Job: close one side of a pallet stacking station between the conveying chains and the latch beam, and back up the rail that steers pallets in. Ten a year, two per plant.

Datum is the station's centre, x toward the entry, y toward this panel, z from the floor.
- Two posts, 70 mm square, at x ±520, with inner faces at y 440.
- A latch beam between them, inner face also at y 440, z 910 to 980.
- Chain tops at z 700.
- A steering rail, 12 mm thick and 26 mm deep, welded along the inner face just above the chains. It needs backing to its end.
- A cable duct outside, held by M4 screws at x ±180, z 880.

Pallets are 800 mm wide, weigh 25 kg, move at 10 m/min and may arrive 60 mm off centre. The next station begins at y 600, so stay clear of it.

One sheet does both jobs: a straight wall between the posts, and a flared mouth at the entry. It is 4 mm S235, laser-cut and bent once on the brake.

The wall is 220 mm high, from z 707 to 927. That leaves 7 mm above the chains and laps the latch beam by 17 mm for the weld. Its outer face lies flat on posts and beam at y 440.

At x 600, beyond the post, the sheet turns outward by 30° with a 4 mm inside radius and runs on for 160 mm. The mouth opens by about 81 mm, more than the 60 mm error it must catch. Its tip ends near y 521, well short of the next station.

The two corners at its tip are rounded to 8 mm. Two tapped M4 holes take the duct.

CAD program (build123d, mm):

```python
"""Far panel. x counts from the station's centre; y = 0 is the station's y 440, and z = 0, the lower edge, is its z 707."""

import math
from build123d import *

PANEL_T, PANEL_R, PANEL_H, PANEL_LOW = 4, 4, 220, 707
PANEL_FROM, PANEL_TO, FLARE, FLARE_L, FLARE_CORNER = -540, 600, 30, 160, 8
SIDE_DUCT_Z = 880
SIDE_DUCT_SCREWS = (-180, 180)
X, Y, Z = Vector(1, 0, 0), Vector(0, 1, 0), Vector(0, 0, 1)


def facing(way, x, y, z, across=None):
    """A place whose z axis points along way."""
    return Location(Plane((x, y, z), x_dir=across or (Z.cross(way) if abs(way.Z) < 0.5 else X), z_dir=way))


def side_panel(side):
    """Its outer face is y = 0; the entry end flares outward."""
    turn = math.radians(FLARE)
    radius = PANEL_R + PANEL_T / 2
    middle = -side * PANEL_T / 2
    knee = (PANEL_TO + radius * math.sin(turn), middle + side * radius * (1 - math.cos(turn)))
    with BuildPart() as panel:
        with BuildLine() as path:
            Line((PANEL_FROM, middle), (PANEL_TO, middle))
            TangentArc((PANEL_TO, middle), knee, tangent=(1, 0))
            PolarLine(knee, FLARE_L, side * FLARE)
        with BuildSketch(Plane.YZ.offset(PANEL_FROM)):
            with Locations((middle, PANEL_H / 2)):
                Rectangle(PANEL_T, PANEL_H)
        sweep(path=path.wire())
        fillet(panel.edges().filter_by(lambda edge: abs(edge.length - PANEL_T) < 0.01).group_by(Axis.X)[-1], FLARE_CORNER)
        with Locations(*[facing(Y, x, 0, SIDE_DUCT_Z - PANEL_LOW) for x in SIDE_DUCT_SCREWS]):
            Hole(4 / 2, 2 * PANEL_T)  # M4 for the duct
    return panel.part


with BuildPart() as panel:
    add(mirror(side_panel(-1), Plane.XZ, mode=Mode.PRIVATE))

result = panel.part
```
